We need the large gear that turns the input of a robot's base reducer. Take the end face of the reducer's hollow input shaft as datum, with heights measured upward.

The shaft has a pilot 62 mm across and 6 mm high, a face 84 mm across, and six M5 threads, 12 mm deep, on a 73 mm circle. A fixed cable sleeve, 50 mm across, passes up the middle. The driving pinion has 19 teeth of module 2.5 and a 20° pressure angle. Its axis is 111.25 mm away, and its teeth run from 2 mm below the datum to 18 mm above.

The chamber is 186 mm across and 17 mm high at its wall. Peak torque on the gear is 40 N m, at up to 813 rpm, in grease. Backlash matters, as the arm must repeat its position. We build 300 a year.

The centre distance fixes the teeth: 2 × 111.25 / 2.5 − 19 = 70. The tip circle is 180 mm, which leaves 3 mm to the chamber wall.

At 40 N m the tooth force is 40 / 0.0875 = 457 N. The teeth are 16 mm wide and stay within the pinion's 20 mm. I use 16MnCr5, turned, hobbed and case-hardened for wear. The pilot bore is ground to 62.04 mm after hardening, because it centres the teeth and so holds the backlash. The tooth gaps are cut 0.12 mm wider than half the pitch, which leaves the teeth a little play.

Inside the rim, a recess 150 mm across leaves an 8 mm web on the shaft. The M5 heads, 5 mm high, lie within it and stay below the rim's top face. The bore's wall stands 6 mm off the cable sleeve, with the shaft's pilot between them.

The model, in FreeCAD:

```python
"""Large gear on the input of the base reducer (J1). z points up, and the datum, the shaft's face on which the gear sits, lies at z = 281."""

import math
import FreeCAD as App
import Part
from FreeCAD import Vector


def ring(d, n, start=0, centre=(0, 0)):
    """n places on a bolt circle."""
    turns = [math.radians(start + 360 * k / n) for k in range(n)]
    return [(centre[0] + d / 2 * math.cos(t), centre[1] + d / 2 * math.sin(t)) for t in turns]


CLEAR = {3: 3.4, 4: 4.5, 5: 5.5, 6: 6.6, 8: 9, 10: 11, 12: 13.5, 16: 18}
EDGE = 0.5
BACKLASH = 0.12
SLIP = 0.04
MODULE, TEETH, LOW, HIGH = 2.5, 70, 281, 297
J1_PILOT_D, J1_WEB = 62, 289
TIP_R, RIM_R, PILOT_R = 180 / 2, 150 / 2, (J1_PILOT_D + SLIP) / 2

# The (radius, z) corners of the turned section, with its square outer edges chamfered
J1_WHEEL_BLANK = [
    (TIP_R - EDGE, LOW), (TIP_R, LOW + EDGE),
    (TIP_R, HIGH - EDGE), (TIP_R - EDGE, HIGH),
    (RIM_R + EDGE, HIGH), (RIM_R, HIGH - EDGE),
    (RIM_R, J1_WEB),
    (PILOT_R + EDGE, J1_WEB), (PILOT_R, J1_WEB - EDGE),
    (PILOT_R, LOW + EDGE), (PILOT_R + EDGE, LOW),
]


def turn(corners):
    """Revolves a section about z."""
    points = [Vector(r, 0, z) for r, z in corners]
    half = Part.Face(Part.makePolygon(points + points[:1]))
    return half.revolve(Vector(0, 0, 0), Vector(0, 0, 1), 360)


def tooth_gaps(m, teeth, low, high):
    """The gaps between involute teeth of 20 degrees, with a tooth on +x."""
    r = m * teeth / 2
    base, root = r * math.cos(math.radians(20)), r - 1.25 * m

    def involute(radius):
        a = math.acos(min(base / radius, 1))
        return math.tan(a) - a

    def half_gap(radius):
        return (math.pi * m / 2 + BACKLASH) / (2 * r) - involute(r) + involute(radius)

    foot = max(root + 0.35 * m, base)
    flank = [Vector(q * math.cos(half_gap(q)), q * math.sin(half_gap(q)), low)
             for q in (foot, (foot + r + 1.2 * m) / 2, r + 1.2 * m)]
    other = [Vector(p.x, -p.y, low) for p in flank]
    floor = flank[0].y - 0.12 * m

    edges = [Part.Arc(*flank).toShape(),
             Part.makeLine(flank[2], other[2]),
             Part.Arc(other[2], other[1], other[0]).toShape()]
    edges += Part.makePolygon([other[0], Vector(root, -floor, low), Vector(root, floor, low), flank[0]]).Edges
    gap = Part.Face(Part.Wire(edges)).extrude(Vector(0, 0, high - low))
    return [gap.rotated(Vector(0, 0, 0), Vector(0, 0, 1), (180 + 360 * k) / teeth) for k in range(teeth)]


# The blank's seam is turned into a tooth gap, so that every tooth keeps whole faces
blank = turn(J1_WHEEL_BLANK).rotated(Vector(0, 0, 0), Vector(0, 0, 1), 180 / TEETH)
holes = [Part.makeCylinder(CLEAR[5] / 2, J1_WEB - LOW, Vector(x, y, LOW)) for x, y in ring(73, 6)]
wheel = blank.cut(holes).cut(tooth_gaps(MODULE, TEETH, LOW, HIGH))

result = wheel
Part.show(result)
```
